Please design a radiation shield for the door of a small tube furnace. The door has an inner casing round its hot lining and an outer skin of 1 mm stainless sheet. The casing may reach about 380 °C, while the skin should stay below 80 °C, above all on the side where the operator takes the handle.

The shield goes inside the skin on that side. The casing's wall stands 79 mm from the skin's inner face. Air enters through slots at the door's lower end and rises between the two by natural draught; the shield must not block it.

Measured from the door's parting plane and its mid-height, the skin is free from 30 to 144 mm back and up to 103 mm above and below. Brackets, a switch magnet and the door's front wall lie beyond. Forty a year are wanted.

At 380 °C a black wall radiates 5.67 × 10⁻⁸ × 653⁴ = 10 kW/m², so the skin needs something bright in front of it. The shield is a hat section of 0.5 mm stainless 304, cut by laser and bent. It is left bare, since a bright surface reflects heat and paint would absorb it.

The hat is 76 mm wide inside, and its crown stands 8 mm off the skin. Both ends of this channel are open, so air rises behind the shield as well as in front and carries off what the sheet takes up. About 70 mm remain toward the casing.

Only two 12 mm feet touch the skin. They take the spot welds, and they are the only metal path for heat from the shield into it. The brackets beyond bring some more from the casing. With its feet the shield is 100 mm wide, and its height of 196 mm leaves 5 mm to the brackets above and below.

The skin round the shield still faces the casing. Bare stainless absorbs about a fifth of what strikes it, so up to 0.2 × 10 = 2 kW/m², while at 80 °C in a room of 25 °C it gives off only about (5 + 1.6) W/m²K × 55 K = 0.36 kW/m², by convection and by its own weak radiation. The shield alone therefore does not secure 80 °C on this whole side. The first door must be measured at full heat, round the shield, at its feet and by the handle, and wherever the skin is hotter, more bright sheet must go between it and the casing, with air free to rise on both sides. A guard outside does not cool the skin, but it must be there before anyone works at the door, until a new measurement shows less than 80 °C.

The model, in FreeCAD:

```python
"""Side shield. Its middle, x = 0, lies 88 mm back from the door's parting plane, and z = 0 is the door's mid-height.
The skin's inner face is y = 0, and the casing lies toward -y."""

import math

import FreeCAD as App
import Part
from FreeCAD import Vector

SHIELD_T, SHIELD_GAP, SHIELD_FOOT = 0.5, 8, 12
SIDE_SHIELD = (76, 196)


def mirrored(points):
    """A whole outline from its right half."""
    return [*points, *[(-p[0], *p[1:]) for p in reversed(points)]]


def outline(points, z):
    """A closed face at height z; a third number rounds that square corner."""
    corners = [Vector(p[0], p[1], z) for p in points]
    starts, ends, arcs = [], [], []
    for i, corner in enumerate(corners):
        radius = points[i][2] if len(points[i]) == 3 else 0
        back = (corners[i - 1] - corner).normalize()
        ahead = (corners[(i + 1) % len(corners)] - corner).normalize()
        starts.append(corner + back * radius)
        ends.append(corner + ahead * radius)
        if radius:
            middle = corner + (back + ahead) * (radius * (1 - math.sqrt(0.5)))
            arcs.append(Part.Arc(starts[-1], middle, ends[-1]).toShape())
        else:
            arcs.append(None)

    edges = []
    for i, arc in enumerate(arcs):
        edges.append(Part.LineSegment(ends[i - 1], starts[i]).toShape())
        if arc:
            edges.append(arc)
    return Part.Face(Part.Wire(edges))


def hat_section(width, depth, foot, t, length):
    """Sheet along z, whose two feet lie on y = 0."""
    # Folded square at an inside radius of one thickness
    x = width / 2
    near = [(x + foot, 0), (x, 0, 2 * t), (x, -depth, t)]
    far = [(x + foot, -t), (x + t, -t, t), (x + t, -depth - t, 2 * t)]
    profile = outline(mirrored(near) + mirrored(far)[::-1], -length / 2)
    return profile.extrude(Vector(0, 0, length))


def make_heat_shield(width, height):
    """A hat section whose feet, y = 0, are spot welded inside the door's shell; air rises on both sides of it."""
    return hat_section(width, SHIELD_GAP, SHIELD_FOOT, SHIELD_T, height)


result = make_heat_shield(*SIDE_SHIELD)
Part.show(result)
```
